The tray carries a drone's battery on top and its camera rails beneath, and floats on soft balls. Datum: tray centre, +y aft.

- Twelve balls snap into 9 mm holes in a 3 mm panel: (±93.5, ±82), (±110.5, ±82), (±102, ±97).
- Four fixed 8 mm posts pass through at (±47, ±88). The tray must be free to move 4 mm any way.
- Rail clamps underneath: M3 threads at x = ±68.5 and ±86.5, y = ±110.
- Battery: 76 x 180 x 65 mm, 1.9 kg, centred at y = 35, able to slide 50 mm aft under two 20 mm straps. Landings reach 3 g.
- A 28 x 38 mm transmitter is taped on at (69, -85).
- Wires pass down at (0, -88).
- The landing legs need the space beyond x = ±85 where |y| is under 40.

Make 150 a year.

The balls ask for a 3 mm panel, and everything else is a hole or a flat place, so the tray is routed from 3 mm carbon-cloth phenolic laminate.

The legs pass on both sides, which gives the plate its shape: two wide ends, 241 mm across, for balls, posts and rail clamps, and a 96 mm waist under the battery. The post holes are 17 mm, leaving 4.5 mm all round.

The strap slots are 25 x 3.5 mm, right beside the battery's flanks, at y = 5 and 58. Both straps still cross the pack when it is 50 mm further aft.

Four 48 x 24 mm windows save weight, and the front one passes the wires. The waist's narrowest section has 96 - 48 - 7 = 41 mm left. The battery at 3 g weighs 56 N and bends it with about 1.0 N m: 16 MPa, even if the pack itself adds no stiffness.

The aft end works harder. With the pack 50 mm further aft, nearly all of the 56 N goes to the six aft balls, 28 N a side. At x = 41, 61 mm inboard of the balls' middle, a strap slot and a post hole leave 33 mm of that end, which bends with 1.7 N m: 34 MPa. Even cotton-cloth phenolic bears about 100 MPa, so 3 mm is enough.

The model, in CadQuery:

```python
"""Battery tray."""

import cadquery as cq

CLEAR = {2.5: 2.7, 3: 3.2, 4: 4.3}
THICK_SHEET = 3
DAMPER_NECK = 9
CORNERS = [(1, 1), (-1, 1), (-1, -1), (1, -1)]
DAMPER_CLUSTER = [(93.5, 82), (110.5, 82), (102, 97)]
DAMPERS = [(a * x, b * y) for a, b in CORNERS for x, y in DAMPER_CLUSTER]
POST_X = 47
POST_Y = 88
POST_HOLE = 17
POSTS = [(a * POST_X, b * POST_Y) for a, b in CORNERS]
RAIL_X = 77.5
RAIL_CLAMP_Y = 110
CLAMP_HOLE_X = 9
BATTERY_SIZE = (76, 180, 65)
STRAP_Y = (5, 58)
STRAP_W = 20
PAN_Y = -POST_Y

quarter = [(48, 58), (62, 72), (120.5, 72), (120.5, 88), (109, 107), (92, 115)]
half = [(x, -y) for x, y in reversed(quarter)] + quarter
clamp_holes = [
    (a * RAIL_X + side * CLAMP_HOLE_X, b * RAIL_CLAMP_Y)
    for a, b in CORNERS
    for side in (-1, 1)
]
strap_slots = [(side * (BATTERY_SIZE[0] + 3.5) / 2, y) for y in STRAP_Y for side in (-1, 1)]

windows = (
    cq.Workplane("XY")
    .pushPoints([(0, PAN_Y), (0, -2), (0, 30), (0, POST_Y)])
    .rect(48, 24)
    .extrude(THICK_SHEET)
    .edges("|Z")
    .fillet(6)
)

tray = (
    cq.Workplane("XY")
    .polyline(half + [(-x, -y) for x, y in half])
    .close()
    .extrude(THICK_SHEET)
    .edges("|Z")
    .fillet(5)
    .pushPoints(DAMPERS)
    .circle(DAMPER_NECK / 2)
    .cutBlind(THICK_SHEET)
    .pushPoints(POSTS)
    .circle(POST_HOLE / 2)
    .cutBlind(THICK_SHEET)
    .pushPoints(clamp_holes)
    .circle(CLEAR[3] / 2)
    .cutBlind(THICK_SHEET)
    .pushPoints(strap_slots)
    .slot2D(STRAP_W + 5, 3.5, 90)
    .cutBlind(THICK_SHEET)
    .cut(windows)
)

result = tray
```
